A barbecue's firebox runs at 350 °C close behind its gas valves and igniter, and something must screen them. Heights are from the ground, other distances from the firebox's centre. Two M5 weld nuts on the firebox's front wall, at 794 mm and 88 mm left and right, offer their faces 155 mm to the front. The valves sit 50 mm left and right, and the igniter reaches 124 mm to the left. Two 16 mm gas tubes run rearward under the firebox from the valves, sloping down at 30 degrees; their axes are at 726 mm where they pass below the nut faces. The firebox's lower front edge is at about 747 mm, 136 mm to the front. 50,000 a year are wanted.

Most of the heat arrives by radiation, so a thin sheet with air on both sides is enough. It takes the heat and gives part of it back, and bright zinc absorbs less than paint would. I use 0.5 mm galvanised DX51D, blanked in a compound die and folded once on a brake, with no further finish.

The weld nuts hold it off the hot wall, so air can rise behind it. Two 5.5 mm holes take the screws.

The sheet is 280 mm wide and reaches 16 mm past the igniter. Its upright part runs from 804 down to 745 mm. A flat sheet that went lower would hit the gas tubes, and one that stopped there would let the firebox's underside shine on the valves. So the lower part folds back at the tubes' own slope, 30 degrees, and runs 26 mm to the rear, about 8 mm clear above them.

The model, in OpenSCAD:

```openscad
// Heat shield.

$fn = 96;

BAY = 215;
SLOPE = 30;
BEND_R = 0.8;
M5 = 5.5;
WELD_NUT = [10, 4, 7];  // M5, DIN 929: across flats, height, and the hole for the pilot
CORE = [372, 252];
AIR_GAP = WELD_NUT[1];  // weld nuts hold the heat shield off the firebox's wall
WAIST_R = BAY - AIR_GAP - CORE[0] / 2;
BOX_BACK = CORE[1] / 2 + WAIST_R;
BOX_BOLTS = [-88, 88];
BOX_BOLT_Z = 794;
SHIELD_W = 280;
SHIELD_T = 0.5;
SHIELD_Z = [804, 745, 730];

BOX_SPOTS = [for (at = BOX_BOLTS) [at, BOX_BOLT_Z]];

y = -BOX_BACK - AIR_GAP - SHIELD_T;
top = SHIELD_Z[0];
knee = SHIELD_Z[1];
low = SHIELD_Z[2];
foot = y + (knee - low) / tan(SLOPE);

bend_angle = 90 - SLOPE;
bend_steps = 16;
outer_r = BEND_R + SHIELD_T;
bend_centre = [y + outer_r, knee + outer_r * tan(bend_angle / 2)];

function bend(r, from, to) = [
    for (i = [0 : bend_steps])
        let (a = from + (to - from) * i / bend_steps)
            bend_centre + r * [cos(a), sin(a)]
];

module profile() {
    // The bend: inner radius, then outer radius
    polygon(concat(
        [[y + SHIELD_T, top]],
        bend(BEND_R, 180, 180 + bend_angle),
        [
            // square end of the sloping lip
            [foot + SHIELD_T * cos(90 - SLOPE), low + SHIELD_T * sin(90 - SLOPE)],
            [foot, low]
        ],
        bend(outer_r, 180 + bend_angle, 180),
        [[y, top]]
    ));
}

module shield() {
    rotate([90, 0, 90])
        linear_extrude(height = SHIELD_W, center = true)
            profile();
}

module punches() {
    for (spot = BOX_SPOTS)
        translate([spot[0], y, spot[1]])
            rotate([90, 0, 0])
                cylinder(d = M5, h = 8, center = true);
}

difference() {
    shield();
    punches();
}
```
